- Sliding, hollow stem of a pick-up nozzle; it carries vacuum of about 80 kPa to a screwed-on tip. 40 a year.
- Datum: top face of its guide; depths count downward.
- Guide: two 5 mm bushes at depths 0 to 4 and 20 to 24 mm.
- Motion: 3 mm upward from rest, with a positive stop at both ends. It is put in from below.
- A fixed 2 mm pin at depth 6 mm reaches to 1.8 mm from the axis and must stop the stem turning.
- Return spring: inside diameter 6.6 mm, outside 7.4 mm, from depth 24 to 33 mm, pushing with up to 1.8 N.
- Tip: M4 spigot 9.5 mm long; its 6 mm shoulder seals at depth 40 mm. The tip's end, at 50.2 mm, may wander 0.03 mm sideways.
- A 4 x 2.5 mm hose goes on above the guide.

Sideways play at the tip calls for a close sliding fit, so the shank is ground to 4.985 mm. The stem is turned from stainless 304, which does not rust in moist air drawn through it.

Below the guide the diameters step up. A 6 mm shoulder at depth 27 mm meets the lower bush after 3 mm of travel. An 8 mm collar at depth 33 mm carries the spring. A clip groove just above the guide holds the stem at rest.

The keyway for the pin is 2.06 mm wide and 0.8 mm deep. It runs out at the top of the shank, so the stem can be pushed up past the pin.

The bore is 2.5 mm in the lower part and 1.8 mm beside the keyway. That leaves a 0.79 mm wall there; 2.5 mm all the way would leave 0.44 mm. The lower end is tapped M4, 11 mm deep, so the tip's shoulder seats before its spigot bottoms. A 3.4 mm barb grips the hose.

CAD program (OpenSCAD, mm):

```openscad
// Nozzle stem. Hollow; z = 0 lies 12 mm below the guide's top face, with z upward, and the vacuum hose goes over its upper end

$fn = 96;
eps = 0.01;

DRILL_POINT = 0.3;  // of 118 degrees, in diameters
CLIP_GROOVE = 0.75;  // width for DIN 6799 rings of 4 and 6
ARM_T = 12;
NOZZLE_SPRING = 9;
NOZZLE_GIVE = 3;
NOZZLE_DROP = 28;
NOZZLE_TOP = 22;
NOZZLE_D = 5;
NOZZLE_GUIDE = 6;
ARM_BOSS = 12;
NOZZLE_STOP = ARM_BOSS + NOZZLE_GIVE;
NOZZLE_COLLAR = ARM_BOSS + NOZZLE_SPRING;
NOZZLE_GROOVE = 4;
// for a tube of 4 x 2.5
BARB_AT = 15;
BARB_L = 3;
BARB_D = 3.4;
BARB_NECK = 2.9;
NOZZLE_SHANK = NOZZLE_D - 0.015;  // the shank is ground to f6
NOZZLE_BORE = 2.5;
BARB_BORE = 1.8;
NOZZLE_BORE_L = 29;
NOZZLE_PIN_D = 2;
KEYWAY_AT = 9.5;
KEYWAY_L = 16;
KEYWAY_W = NOZZLE_PIN_D + 0.06;
KEYWAY_DEPTH = 0.8;
TIP_THREAD = 4;
TIP_TAP = 11;
COLLAR_D = 8;
CHAMFER = 0.3;
BARB_TIP = 2.5;

// The turned outside, from the mouth up to the barb
module body() {
    rotate_extrude()
        polygon([
            [0, -NOZZLE_DROP],
            [COLLAR_D / 2 - CHAMFER, -NOZZLE_DROP],
            [COLLAR_D / 2, -NOZZLE_DROP + CHAMFER],
            [COLLAR_D / 2, -NOZZLE_COLLAR],
            [NOZZLE_GUIDE / 2, -NOZZLE_COLLAR],
            [NOZZLE_GUIDE / 2, -NOZZLE_STOP],
            [NOZZLE_SHANK / 2, -NOZZLE_STOP],
            [NOZZLE_SHANK / 2, ARM_T],
            [NOZZLE_GROOVE / 2, ARM_T],
            [NOZZLE_GROOVE / 2, ARM_T + CLIP_GROOVE],
            [NOZZLE_SHANK / 2, ARM_T + CLIP_GROOVE],
            [NOZZLE_SHANK / 2, BARB_AT],
            [BARB_NECK / 2, BARB_AT],
            [BARB_NECK / 2, NOZZLE_TOP - BARB_L],
            [BARB_D / 2, NOZZLE_TOP - BARB_L],
            [BARB_TIP / 2, NOZZLE_TOP],
            [0, NOZZLE_TOP]
        ]);
}

// A hole from the mouth upward
module drill(d, depth, pointed = false) {
    point = pointed ? DRILL_POINT * d : 0;
    translate([0, 0, -NOZZLE_DROP])
        rotate_extrude()
            polygon([
                [0, -eps],
                [d / 2, -eps],
                [d / 2, depth],
                [0, depth + point]
            ]);
}

module keyway() {
    translate([0, KEYWAY_DEPTH - NOZZLE_SHANK / 2, KEYWAY_AT])
        rotate([90, 0, 0])
            linear_extrude(KEYWAY_DEPTH + 1)
                hull()
                    for (side = [-1, 1])
                        translate([0, side * (KEYWAY_L - KEYWAY_W) / 2])
                            circle(d = KEYWAY_W);
}

difference() {
    body();
    translate([0, 0, -NOZZLE_DROP - eps])
        cylinder(d = BARB_BORE, h = NOZZLE_DROP + NOZZLE_TOP + 2 * eps);
    drill(NOZZLE_BORE, NOZZLE_BORE_L, pointed = true);
    drill(TIP_THREAD, TIP_TAP);
    keyway();  // the guide's fixed pin runs in it, so that the stem keeps its angle
}
```
